Central body of a small servo; it carries motor, sensor and gears. Datum: middle of the servo's base, x toward the lead, z up, mm.
- Spans the seams at z 4.1 and 14.1; panel cut-out 22.0 x 12.2.
- Motor from below, x -5.51: can 8 x 6 x 10, front at z 12.1, bush 3.0 x 0.7.
- Sensor from below, x 4.95: 8.0 across, 3.0 deep, rim at z 12.1, shaft 1.2, lug 3.9 wide toward the lead.
- Gear pin 0.98 at x -0.47, foot at z 11.65.
- Gears start at z 13.35 on the pin (wheel 8.6 across, 0.8 thick) and 14.30 on the sensor shaft.
- Upper cover: rebate 20.23 x 10.43; legs' outer faces x ±9.2 at y ±3.85, barbs at z 9.75.
- Lower cover: lip 20.3 x 10.5, 0.5 high; legs' outer faces y ±4.35 at x ±8.6, barbs at z 8.45.
- Board below, 0.8 thick, 9.2 wide from x -0.9 to 7.8 and 5.7 wide on to 9.5, to be held down: underside z 4.5 at x 4.3, rising 12 degrees toward the lead.
- Lead 3.6 x 1.2, on the lower seam.
- 20 N thrust on the sensor axis.
- 500,000 a year.

Three shaft positions have to agree closely, so one deck holds them all, and one moulding tool sets their distances. ABS, injection moulded, suits 500,000 a year.

The deck is 1.1 mm thick, with its top at z 13.2. A boss lifts the sensor-shaft gear's thrust face to z 14.27, and is cut back to clear the wheel on the pin. The pin seat is 0.97 mm, a light press on 0.98, and its floor stops the pin.

Motor and sensor push into pockets 0.08 mm undersize. The can's flats and the sensor's lug stop them turning. A low bead closes behind the sensor, and the tool strips over it.

Windows in the deck's corners let the upper cover's legs through. They also let the tool reach the lower catches, so no side slides are needed. The barbs have 0.05 mm of drop-in room. Ribs on the upper lip take up its play, and ribs below hold the board down.

The model, in CadQuery:

```python
"""Middle case."""

import math
import cadquery as cq

LENGTH = 21.5
WIDTH = 11.7
CORNER, INNER_CORNER = 1.3, 0.45
WALL = 1.1
EDGE = 0.35
LOW_SEAM, HIGH_SEAM = 4.1, 14.1
DRAFT = 0.5
TAPER = (HIGH_SEAM - LOW_SEAM) * math.tan(math.radians(DRAFT))  # the middle case is so much narrower a side at its top
PLAY = 0.1  # between moulded faces that locate nothing
LIP_H, LIP_PLAY = 0.5, 0.05  # stepped rims at both seams
CRUSH, CRUSH_R, CRUSH_X, CRUSH_Y = 0.04, 0.25, 6.5, 2.5  # eight ribs on each lip are so much too wide for the rebate, and dowel the seam
PRY_W, PRY_H, PRY_Y = 2, 0.4, -3.4  # a notch for a blade in each seam, at the lead's end
DECK_TOP, DECK_T = 13.2, WALL
DECK_UNDER = DECK_TOP - DECK_T
RIB, RIB_SINK = 1.2, 0.3  # thickness at its root, and how far it runs into the wall
LEAD_IN = 0.3
LEG_W = 1.2
LEG_FREE = 4.35
BARB = 0.3
LEG_PLAY = 0.06
CATCH_PLAY = 0.05  # each barb passes its catch by so much, and is sure to drop in
CATCH = LEG_FREE - CATCH_PLAY  # from the seam to the edge of the catch
TOP_LEG_X, TOP_LEG_Y = 9.2, 3.85  # outer face, middle
LOW_LEG_X, LOW_LEG_Y = TOP_LEG_X - LEG_W / 2, 4.35  # middle, outer face
TOP_CATCH, LOW_CATCH = HIGH_SEAM - CATCH, LOW_SEAM + CATCH
WINDOW_X, WINDOW_Y = 7.6, 3.1  # inner edges of the deck's corner windows
FINE = 0.2
COARSE = 0.4
MOTOR_TEETH, FIRST_TEETH = 8, 42
THIRD_PINION, OUTPUT_TEETH = 7, 20
CENTRE_PLAY = 0.02
MOTOR_CENTRE_PLAY = 0.04  # the nylon pinion grows on its knurl and swells in damp air
CENTRES = COARSE * (THIRD_PINION + OUTPUT_TEETH) / 2
OUTPUT_X = LENGTH / 2 - 5.8
PIN_X = OUTPUT_X - CENTRES - CENTRE_PLAY
MOTOR_X = PIN_X - FINE * (MOTOR_TEETH + FIRST_TEETH) / 2 - MOTOR_CENTRE_PLAY
FIRST_FACE = 0.8
WHEEL_GAP = 0.15  # under each wheel
HUB_GAP = 0.03
FIRST_Z = DECK_TOP + WHEEL_GAP
SECOND_Z = FIRST_Z + FIRST_FACE + WHEEL_GAP
RUNNING_PLAY = 0.02
PIN_BORE = 1
PIN_Z = 11.65
PIN_D = PIN_BORE - RUNNING_PLAY  # the cover's socket has the same size
PIN_GRIP = 0.01  # a light press that doesn't craze ABS; the floors of seat and socket shut the pin in
PIN_SEAT = PIN_D - PIN_GRIP
PIN_SEAT_D = 2
SHAFT_BOSS_D = 3.6
FIRST_ROOM_D = 8.9
MOTOR_D = 8
MOTOR_W = 6
MOTOR_SEAT = 5
MOTOR_BUSH_D = 3
POT_D = 8
POT_H = 3
POT_LUG_W = 3.9
POT_SHAFT_D = 1.2
SHAFT_BORE = POT_SHAFT_D + RUNNING_PLAY  # in the deck and in the second gear
SEAT_GRIP, CRADLE_Y, WEB_W = 0.08, 2.7, 3
SEAT_RIB_Y = 2.95  # outer face of the end ribs, clear of the bent latch legs
LUG_RIB_Y = (POT_LUG_W - SEAT_GRIP) / 2  # their inner face at the potentiometer's lug; its soldered tags pass 0.5 clear
BEAD_D, POT_SEAT = POT_D - 2 * PLAY, POT_H + 0.6  # a bead closes behind the potentiometer
BOARD_T = 0.8
BOARD_SLANT = 12
BOARD_X, BOARD_Z = 4.3, 4.5  # middle of its underside
REST_X = 6.9
HOLD_Y, HOLD_X = 4, 0.4  # ribs that hold it down
CORE_D = 1.2
NOTCH_W, NOTCH_H = 3 * CORE_D + PLAY, CORE_D
CORNERS = [(1, 1), (1, -1), (-1, 1), (-1, -1)]
BOARD_PLACE = cq.Location((BOARD_X, 0, BOARD_Z), (0, -BOARD_SLANT, 0))


def level(z):
    return cq.Workplane("XY", origin=(0, 0, z))


def lean(height, angle=DRAFT):
    return height * math.tan(math.radians(angle))


def outline(inset):
    """The case's plan at the low seam, so far inside its skin."""
    return (
        cq.Sketch()
        .rect(LENGTH - 2 * inset, WIDTH - 2 * inset)
        .vertices()
        .fillet(max(CORNER - inset, INNER_CORNER))
        .reset()
    )


def block(x0, x1, y0, y1, z0, z1, angle=DRAFT):
    """A rib, pad or window that tapers from its plan at z0 toward z1."""
    return (
        cq.Workplane("XY", origin=((x0 + x1) / 2, (y0 + y1) / 2, z0))
        .rect(abs(x1 - x0), abs(y1 - y0))
        .extrude(z1 - z0, taper=angle)
    )


def catch_mouth(start):
    """The lead-in where a barb first meets its ledge, so far from the seam; in the leg's coordinates."""
    return (
        cq.Workplane("YZ")
        .polyline([(0, start - PLAY), (BARB, start - PLAY), (0, start + 2 * LEAD_IN)])
        .close()
        .extrude(LEG_W / 2 + LEG_PLAY, both=True)
        .val()
    )


def top_leg_place(sx, sy):
    return cq.Location(cq.Plane((sx * TOP_LEG_X, sy * TOP_LEG_Y, HIGH_SEAM), (0, sx, 0), (0, 0, -1)))


def low_leg_place(sx, sy):
    return cq.Location(cq.Plane((sx * LOW_LEG_X, sy * LOW_LEG_Y, LOW_SEAM), (sy, 0, 0), (0, 0, 1)))


def crush_ribs(inset, seam):
    """Round ribs with a lead-in, on a lip whose rebate lies so far inside the skin."""
    x, y = (size / 2 - inset + CRUSH - CRUSH_R for size in (LENGTH, WIDTH))
    rib = (
        cq.Workplane(obj=cq.Solid.makeCone(CRUSH_R, CRUSH_R - lean(LIP_H), LIP_H))
        .faces(">Z")
        .chamfer(LEAD_IN / 2)
    )
    return [rib.translate((sx * a, sy * b, seam)) for sx, sy in CORNERS for a, b in ((CRUSH_X, y), (x, CRUSH_Y))]


def middle_form(inset=0, top=HIGH_SEAM):
    """The middle case's skin, or the room so far inside it."""
    return level(LOW_SEAM).placeSketch(outline(inset)).extrude(top - LOW_SEAM, taper=DRAFT)


def corner_windows():
    """The ways of the top cover's legs through the deck; they reach down to the bottom cover's catches."""
    top = HIGH_SEAM + LIP_H
    outer_x, outer_y = TOP_LEG_X + LEG_PLAY + lean(top - TOP_CATCH), WIDTH / 2 - WALL + lean(top - LOW_CATCH)
    return [block(sx * WINDOW_X, sx * outer_x, sy * WINDOW_Y, sy * outer_y, top, LOW_CATCH) for sx, sy in CORNERS]


def lead_notch():
    foot = NOTCH_W / 2 + lean(NOTCH_H, 3)
    return (
        cq.Workplane("YZ", origin=(LENGTH / 2 - 1.5 * WALL, 0, LOW_SEAM))
        .polyline([(-foot, 0), (foot, 0), (NOTCH_W / 2, NOTCH_H), (-NOTCH_W / 2, NOTCH_H)])
        .close()
        .extrude(3 * WALL)
        .edges("|X and >Z")
        .fillet(EDGE)
    )


def pry_notch(y, seam, way):
    """Cut from a seam upward (way 1) or downward (way -1), half a wall deep."""
    floor = LENGTH / 2 - lean(seam - LOW_SEAM) - WALL / 2 - way * LIP_PLAY
    return block(floor, LENGTH / 2 + WALL, y - PRY_W / 2, y + PRY_W / 2, seam, seam + way * PRY_H, 3)


def motor_room(less, height, angle=0):
    """Room for the flat can, so much smaller across, from the mouth of its pocket upward."""
    mouth = DECK_UNDER - MOTOR_SEAT
    half_w = (MOTOR_W - less) / 2
    return (
        cq.Workplane("XY", origin=(MOTOR_X, 0, mouth))
        .circle((MOTOR_D - less) / 2)
        .extrude(height, taper=angle)
        .intersect(block(MOTOR_X - MOTOR_D / 2, MOTOR_X + MOTOR_D / 2, -half_w, half_w, mouth, mouth + height, angle))
    )


in_end, in_side = LENGTH / 2 - WALL + RIB_SINK, WIDTH / 2 - WALL + RIB_SINK
case = middle_form()

# lip for the top cover, cut back for its corner posts, and the well over the deck
lip_plan = (
    outline(TAPER + WALL / 2 + LIP_PLAY)
    .rarray(LENGTH, WIDTH, 2, 2)
    .rect(LENGTH - 2 * WINDOW_X + 2 * PLAY, WIDTH - 2 * WINDOW_Y + 2 * PLAY, mode="s")
    .reset()
)
case = case.union(level(HIGH_SEAM).placeSketch(lip_plan).extrude(LIP_H, taper=3))
for rib in crush_ribs(TAPER + WALL / 2, HIGH_SEAM):
    case = case.union(rib)
well = (
    level(HIGH_SEAM + LIP_H)
    .placeSketch(outline(TAPER + WALL))
    .extrude(DECK_TOP - HIGH_SEAM - LIP_H, taper=DRAFT)
)
case = case.cut(well).cut(middle_form(WALL, DECK_UNDER))

# pockets of motor and potentiometer: a cradle toward the middle, ribs from the end and side walls
for x, d, depth, rib_y, way in (
    (MOTOR_X, MOTOR_D, MOTOR_SEAT, SEAT_RIB_Y - RIB, -1),
    (OUTPUT_X, POT_D, POT_SEAT, LUG_RIB_Y, 1),
):
    floor = DECK_UNDER - depth
    cradle = (
        cq.Workplane("XY", origin=(x, 0, DECK_UNDER))
        .circle(d / 2 + RIB)
        .extrude(-depth, taper=DRAFT)
        .intersect(block(x, x - way * LENGTH, -CRADLE_Y, CRADLE_Y, DECK_UNDER, floor))
    )
    case = case.union(cradle)
    for side in (1, -1):
        case = case.union(block(x - RIB / 2, x + RIB / 2, 0, side * in_side, DECK_UNDER, floor))
        case = case.union(block(x, way * in_end, side * rib_y, side * SEAT_RIB_Y, DECK_UNDER, floor))
case = case.union(
    cq.Workplane("XY", origin=(PIN_X, 0, DECK_TOP)).circle(PIN_SEAT_D / 2).extrude(WHEEL_GAP - HUB_GAP)
)
case = case.union(block(PIN_X - RIB / 2, PIN_X + RIB / 2, -WEB_W / 2, WEB_W / 2, DECK_UNDER, DECK_UNDER - POT_SEAT))
case = case.cut(motor_room(SEAT_GRIP, MOTOR_SEAT))
case = case.cut(motor_room(SEAT_GRIP - LEAD_IN, LEAD_IN, 30))
grip = (POT_D - SEAT_GRIP) / 2
pot_room = (
    cq.Workplane("XZ", origin=(OUTPUT_X, 0, DECK_UNDER))
    .polyline([
        (0, 0), (0, -POT_SEAT), (grip + LEAD_IN / 2, -POT_SEAT), (BEAD_D / 2, LEAD_IN - POT_SEAT),
        (BEAD_D / 2, -POT_H - PLAY), (grip, -POT_H), (grip, 0),
    ])
    .close()
    .revolve(360, (0, 0, 0), (0, 1, 0))
)
case = case.cut(pot_room)

# ribs that hold the board down
above_board = (
    cq.Workplane(cq.Plane(BOARD_PLACE))
    .workplane(offset=BOARD_T + PLAY)
    .rect(2 * LENGTH, 2 * WIDTH)
    .extrude(LENGTH)
)
for x in (HOLD_X, REST_X):
    for side in (1, -1):
        rib = block(x - RIB / 2, x + RIB / 2, side * HOLD_Y, side * in_side, DECK_UNDER, LOW_SEAM)
        case = case.union(rib.intersect(above_board))

# ledges for the latches
for sx, sy in CORNERS:
    case = case.union(
        block(sx * (TOP_LEG_X - PLAY), sx * in_end, sy * (TOP_LEG_Y - LEG_W / 2), sy * in_side, DECK_UNDER, TOP_CATCH)
    )
    case = case.union(
        block(sx * (LOW_LEG_X - LEG_W / 2), sx * TOP_LEG_X, sy * (LOW_LEG_Y + LEG_PLAY), sy * in_side, LOW_CATCH, LOW_SEAM + LIP_H)
    )
for window in corner_windows():
    case = case.cut(window)
for sx, sy in CORNERS:
    case = case.cut(catch_mouth(HIGH_SEAM - DECK_TOP).moved(top_leg_place(sx, sy)))
    case = case.cut(catch_mouth(LIP_H + PLAY).moved(low_leg_place(sx, sy)))

# rebate for the bottom cover's lip, the lead's notch and the pry notches
case = case.cut(level(LOW_SEAM).placeSketch(outline(WALL / 2)).extrude(LIP_H + PLAY, taper=DRAFT))
case = case.cut(lead_notch())
case = case.cut(pry_notch(PRY_Y, LOW_SEAM, 1))
case = case.cut(pry_notch(0, HIGH_SEAM, -1))

# thrust boss of the second gear, the pin's seat, and the holes for sensor shaft and motor bush
boss_h = SECOND_Z - HUB_GAP - DECK_TOP
first_room = level(DECK_TOP).center(PIN_X, 0).circle(FIRST_ROOM_D / 2).extrude(boss_h)
case = case.union(level(DECK_TOP).center(OUTPUT_X, 0).circle(SHAFT_BOSS_D / 2).extrude(boss_h).cut(first_room))
case = case.copyWorkplane(cq.Workplane("XY", origin=(PIN_X, 0, FIRST_Z - HUB_GAP))).cskHole(
    PIN_SEAT, PIN_SEAT + LEAD_IN, 90, depth=FIRST_Z - HUB_GAP - PIN_Z
)
for x, d in ((OUTPUT_X, SHAFT_BORE), (MOTOR_X, MOTOR_BUSH_D)):
    case = case.cut(cq.Workplane("XY", origin=(x, 0, DECK_UNDER)).circle(d / 2).extrude(SECOND_Z - DECK_UNDER))
    case = case.cut(cq.Solid.makeCone(d / 2 + LEAD_IN / 2, d / 2, LEAD_IN / 2, cq.Vector(x, 0, DECK_UNDER)))

result = case
```
